In a robot's elbow, one shaft must join a fork, a lower arm and a levelling lever. Measure from the fork's middle. Two bearings of 20 x 42 x 12 mm have their inner faces at ±28 mm. Between them the arm is clamped on 20 mm over a length of 40 mm, and must not wander endwise. Behind the fork follow a 10 mm spacer and the lever's two bearings, 20 x 32 x 7 mm, at 50 to 57 and 91 to 98 mm, with a loose spacer between. A 24 mm washer at each end has to clamp the inner rings tight. The arm loads the middle with 1.8 kN, and each lever bearing may take 0.8 kN. It is wiped with disinfectant; 150 are made a year.

The overhung lever governs. If both its bearings push the same way, the fork's rear bearing sees 0.8 x (60.5 + 19.5) = 64 N m, which is 82 MPa in 20 mm. Stainless 303 carries this and resists mild cleaners, but its sulphides let chlorine disinfectants pit it. Where those are used, the shaft must be of 316L, which carries 82 MPa as well.

Two 24 mm collars do double duty. Their inner faces stand 40.2 mm apart and hold the 40 mm clamp with 0.1 mm of play each side; their outer faces, 56 mm apart, are the bearings' shoulders.

The shaft ends 0.5 mm short of the last ring at both ends, so the washers press on the rings and not on the shaft. An M10 thread, 20 mm deep, in each end takes the clamping screw. The fork's seats are k5 for a press fit, while the long rear end is g5, so that the lever slides on and off for service. It is turned from both ends and ground in one holding, between centres. A thread's sharp mouth would give the centres no seat, so each has a 60° countersink, 13 mm wide at the face: outside the 10 mm thread this leaves a clean cone, 1.5 mm wide all round. It cuts 3.9 mm deep into the thread, of which 16 mm stay full.

CAD program (CadQuery, mm):

```python
"""Lever shaft: the lower arm is clamped between two collars inside the fork, and the lever turns behind it. z = 0 is the fork's middle; the lever lies toward -z."""

import cadquery as cq

LEAD_IN = 0.5
SHAFT_PRESS = 0.01
SHAFT_SLIP = 0.01
ELBOW_BEARING, ELBOW_BEARING_Z = (20, 42, 12, 27), 28  # 6004, in one bore through both cheeks
SHAFT_D = 20
SPACER_D, SPACER_L, LUG_PLAY, SHAFT_SHORT = 24, 10, 0.1, 0.5  # spacers and collars; the shaft ends short of its rings, so that the washers clamp them
CLAMP_L = 40
LEVER_HUB_L = 48  # over both of the lever's bearings
CENTRE_D = 13  # countersinks of 60 degrees at the threads' mouths, where the centres sit for grinding
PITCH = {3: 0.5, 4: 0.7, 5: 0.8, 6: 1, 8: 1.25, 10: 1.5}
TAP_DRILL = {3: 2.5, 4: 3.3, 5: 4.2, 6: 5, 8: 6.8, 10: 8.5}
THREAD_DEPTH = {"collar": 14, "clamp": 10, "shaft": 20, "tie": 12, "cover": 8, "earth": 8}
ELBOW_STACK = ELBOW_BEARING_Z + ELBOW_BEARING[2]  # outer faces of the fork's bearings
LEVER_HUB_Z = -ELBOW_STACK - SPACER_L - LEVER_HUB_L
LEVER_SHAFT_ENDS = LEVER_HUB_Z + SHAFT_SHORT, ELBOW_STACK - SHAFT_SHORT
JOURNAL_D, SLIP_D, LUG_ROOM = SHAFT_D + SHAFT_PRESS, SHAFT_D - SHAFT_SLIP, CLAMP_L / 2 + LUG_PLAY


def turned(*points):
    """A round piece about z, from its half section through (diameter, z)."""
    section = cq.Workplane("XZ").polyline([(d / 2, z) for d, z in points]).close()
    return section.revolve(360, (0, 0), (0, 1))


def drill_depth(size, depth):
    return depth + 2.5 * PITCH[size]


def tapped_hole(size, depth):
    """A blind thread down from z = 0, with its countersink and the rest of its drilled hole."""
    core, end = TAP_DRILL[size], drill_depth(size, depth)
    return turned(
        (0, 0),
        (0, -end - 0.3 * core),
        (core, -end),
        (core, -depth),
        (size, -depth),
        (size, -(CENTRE_D - size) / 2 * 3**0.5),
        (CENTRE_D, 0),
    )


rear, front = LEVER_SHAFT_ENDS
shaft = turned(
    (0, rear),
    (SLIP_D, rear),
    (SLIP_D, -ELBOW_STACK),
    (JOURNAL_D, -ELBOW_STACK),
    (JOURNAL_D, -ELBOW_BEARING_Z),
    (SPACER_D, -ELBOW_BEARING_Z),
    (SPACER_D, -LUG_ROOM),
    (SLIP_D, -LUG_ROOM),
    (SLIP_D, LUG_ROOM),
    (SPACER_D, LUG_ROOM),
    (SPACER_D, ELBOW_BEARING_Z),
    (JOURNAL_D, ELBOW_BEARING_Z),
    (JOURNAL_D, front),
    (0, front),
)

# lead-ins at both ends and on the collars' inner rims
shaft = shaft.faces("<Z or >Z").edges().chamfer(LEAD_IN)
shaft = (
    shaft.edges("%CIRCLE")
    .filter(lambda e: abs(e.radius() - SPACER_D / 2) < 0.001 and abs(abs(e.Center().z) - LUG_ROOM) < 0.001)
    .chamfer(LEAD_IN)
)

hole = tapped_hole(10, THREAD_DEPTH["shaft"])
shaft = shaft.cut(hole.translate((0, 0, front)))
shaft = shaft.cut(hole.rotate((0, 0, 0), (1, 0, 0), 180).translate((0, 0, rear)))

result = shaft
```
